- Seals the cover of a robot joint against dust and splashes, indoors.
- Below it: the rim of a round aluminium housing, 116 mm outside diameter, cut off flat, 22° off square to its axis. Seen along the axis, the rim is 2.2 mm wide on the high side and 3.3 mm on the low side.
- Above it: a plastic cover whose rim runs parallel to the cut. The two rims overlap by only 1.5 to 2 mm in places.
- The cover's four screws pull it onto fixed posts, which leaves 1.3 mm between the rims.
- Technicians lift the cover for repairs; the seal should stay on the housing.
- Nothing may show outside the 116 mm.
- 12,000 a year.

The gap is fixed by the posts, so the seal has to be soft enough not to lift the cover. Closed-cell foam 2 mm thick is squeezed to 1.3 mm, about a third. Its adhesive face holds it to the housing when the cover comes off.

A cylinder cut at 22° has an elliptical rim, so the ring is an ellipse: 115.8 mm one way and 115.8 / cos 22° = 124.9 mm the other. That keeps its edge 0.1 mm inside the housing all round. It is 3.1 mm wide across the short axis. This is more than the thinnest rim, because the two rims only partly lie over each other and the foam must cover the whole overlap. It is a flat shape of even thickness, so a steel-rule die cuts it straight from sheet.

The model, in build123d:

```python
"""Large gasket."""

from math import cos, pi, radians
from types import SimpleNamespace as Sizes
from build123d import *

SEAM_L = Sizes(r=57.6, seat=56.5, band=58, width=12, spigot=52.5, rim=45.5, screws=10, m=4, length=10, screw_at=6)
SEAM_S = Sizes(r=38, seat=37, band=38.2, width=8, spigot=34, rim=28, screws=8, m=3, length=8, screw_at=4)
JST_PINS, XT30_PINS = (1, 2), (2, 1)  # a plug's + and - pins; the XT30's are those that its housing marks
LARGE = Sizes(
    name="Large", seam=SEAM_L, r=58, mouth=-62.5, face=-63.5, rim=36, crown=67, crown_edge=9, pad=(30, 24),
    posts=(45, 135, 225, 315), post_r=49,
    # gear unit, with the pilots and bolt circles of the hat type SHF-25
    gear_size=25, gear_r=55, gear_seat=-26.5, brim=3, brim_bore=40, race=45.5, spline_face=-60, spline_width=10, spline_r=42.5, pitch_r=31.5, pilot=34,
    m=4, gear_screws=12, gear_turn=0, gear_circle=51, gear_screw=30, flange_screws=16, flange_circle=38.5, flange_screw=25, ledge=6, web=6, collar=55, cord=1,
    # motor, shaft and bearings
    amps=11, stator_r=38, stack=(-17, 5), coil=5, slots=18, poles=16, rotor_r=23.5, rotor_seat=16.5, rotor_stop=17.3, shield_r=42.5, shield_hub=23.5, deck=16,
    bore=10, nose=12.5, nose_lead=1, cam_seat=14, journal=15, shoulder=16.5, bearing=(21, 7), seal=(18.5, 4), nose_seal=16,
    # retaining rings (groove's radius, thickness, width) and a circlip's lug; the wave washer's waves and newtons
    clip=(14.3, 1.5, 3.5), lug=5, shaft_ring=(14.6, 1.5, 2.3), bore_ring=(21.6, 1.5, 2.3), preload=(5, 32),
    # cable tube, and the bearing (6703) that steadies it in the shaft's end
    tube_r=9, tube_bore=7, tube_seat=8.25, steady=(8.5, 11.5, 4), tube_metal="aluminium 6063-T6",
    # brake: a star's arm is (root, tip, fillet), a disc spring (outside, bore, thickness, free height)
    brake_angle=90, pin_at=37, pin_d=4, solenoid=(8, 22), star_above=6, star_hub=20, arms=3, arm=(9.5, 2.2, 12), washer_r=19.5, disc=(46.5, 30.5, 0.75, 1.85), disc_newtons=360,
    # encoders, board and wires
    pole_pairs=64, ring_r=27.5, key_angle=144, lead_angle=270, board_r=53.5, plate_r=24, eye_at=49, grip=3.4, supply_pins=XT30_PINS,
    sockets={"J1": (34, 203), "J2": (35, 23), "J3": (36, 160), "J4": (37, -13), "J5": (33.5, 270), "J6": (40, 115), "J7": (36, 180)},
)
SMALL = Sizes(
    name="Small", seam=SEAM_S, r=38.5, mouth=-47.7, face=-48.7, rim=25, crown=57, crown_edge=8, pad=(20, 16),
    posts=(60, 180, 300), post_r=30.5,
    # gear unit, with the pilots and bolt circles of the hat type SHF-14
    gear_size=14, gear_r=35, gear_seat=-22.5, brim=2.5, brim_bore=25.5, race=26.5, spline_face=-46, spline_width=7, spline_r=25, pitch_r=17.8, pilot=19,
    m=3, gear_screws=8, gear_turn=37.5, gear_circle=32, gear_screw=22, flange_screws=8, flange_circle=22, flange_screw=16, ledge=6, web=5, collar=35.5, cord=0.8,
    # motor, shaft and bearings
    amps=3, stator_r=25, stack=(-14, -1), coil=4, slots=12, poles=14, rotor_r=15, rotor_seat=9.75, rotor_stop=10.8, shield_r=28, shield_hub=15.8, deck=7.5,
    bore=5.5, nose=7.5, nose_lead=0.6, cam_seat=8, journal=8.5, shoulder=9.75, bearing=(13, 5), seal=(11.5, 3), nose_seal=10.5,
    # retaining rings and wave washer
    clip=(8.1, 1, 2.3), lug=3.8, shaft_ring=(8.2, 1, 1.75), bore_ring=(13.4, 1, 1.75), preload=(3, 20),
    # cable tube, of steel because its thin end bears a set screw, and its bearing (MR128)
    tube_r=5, tube_bore=3, tube_seat=4.25, steady=(4, 6, 3.5), tube_metal="steel C45",
    # brake
    brake_angle=120, pin_at=22, pin_d=3, solenoid=(6.5, 20), star_above=6.8, star_hub=12.5, arms=4, arm=(7, 2.2, 7), washer_r=12, disc=(27.7, 17.3, 0.45, 1.1), disc_newtons=120,
    # encoders, board and wires
    pole_pairs=32, ring_r=14.5, key_angle=220, lead_angle=248, board_r=34.6, plate_r=14, eye_at=29.7, grip=2.3, supply_pins=JST_PINS,
    sockets={"J1": (25, 200), "J2": (24, -30), "J3": (25, 83), "J4": (24, 30), "J5": (20.5, 248), "J6": (25, 157)},
)
RIM_SLOPE = 22
GASKET_THICK = 2
GASKET_WIDTH = 3.1
LONG_POST = 18
SHORT_POST = 10
BOARD_THICK = 1.6
WIRE_PLATE_THICK = 1
STAR_THICK = 1.2
STAR_PAST = 1.5
WASHER_THICK = 0.8
DISC_RISE = 0.2
GROOVE_PLAY = 0.1
SEAT_LEAD = 0.8
SEAT_LIP = 1.5
PRELOAD_ROOM = 1.5
POLE_WIDTH = 1.28
TRACK_STEP = 3.6
RING_GAP = 1.3
HUB_WIDTH = 4.5
for _j in (LARGE, SMALL):
    _j.ledge_top = _j.gear_seat + _j.ledge
    _j.spline_back = _j.spline_face + _j.spline_width
    _j.gear_front = _j.spline_back + 0.5
    _j.hub_top = _j.spline_face + _j.seal[1]
    _j.cam_back = _j.spline_back + 3
    _j.front_bearing = _j.gear_seat - _j.bearing[1]
    _j.shaft_ring_at = _j.front_bearing - _j.shaft_ring[1]
    _j.rear_wall = _j.deck + 2.5 - _j.bearing[1]
    _j.rear_hub = _j.deck + 3
    _j.rear_floor = _j.rear_hub - SEAT_LIP
    _j.rear_bearing = _j.rear_floor - PRELOAD_ROOM - _j.bearing[1]
    _j.rear_mouth = _j.rear_bearing - SEAT_LEAD
    _j.pilot_top = _j.spline_face + 1.2
    _j.seal_at = _j.shaft_ring_at - 1 - _j.seal[1]
    _j.star = _j.deck + _j.star_above
    _j.star_r = _j.pin_at + STAR_PAST
    _j.springs = _j.star + STAR_THICK + WASHER_THICK + _j.disc[2] + DISC_RISE
    _j.clips = (_j.star - WASHER_THICK - _j.clip[1], _j.springs + _j.disc[2] + DISC_RISE)
    _j.grooves = (_j.clips[0], _j.clips[1] - GROOVE_PLAY)
    _j.bracket = _j.deck + 10
    _j.board = _j.deck + LONG_POST
    _j.plate = _j.board + BOARD_THICK + SHORT_POST
    _j.cap_seat = _j.plate + WIRE_PLATE_THICK + SHORT_POST
    _j.shaft_end = _j.board - RING_GAP
    _j.steady_at = _j.shaft_end - _j.steady[2]
    _j.reader_at = _j.pole_pairs * POLE_WIDTH / pi - TRACK_STEP / 2
    _j.tube = (_j.spline_face - _j.web, _j.board + BOARD_THICK + RING_GAP + HUB_WIDTH)


def gasket_outline(j, inset):
    r = j.r - 0.1 - inset
    return r / cos(radians(RIM_SLOPE)), r


j = LARGE

with BuildPart() as piece:
    with BuildSketch():
        Ellipse(*gasket_outline(j, 0))
        Ellipse(*gasket_outline(j, GASKET_WIDTH), mode=Mode.SUBTRACT)
    extrude(amount=GASKET_THICK)

result = piece.part
```
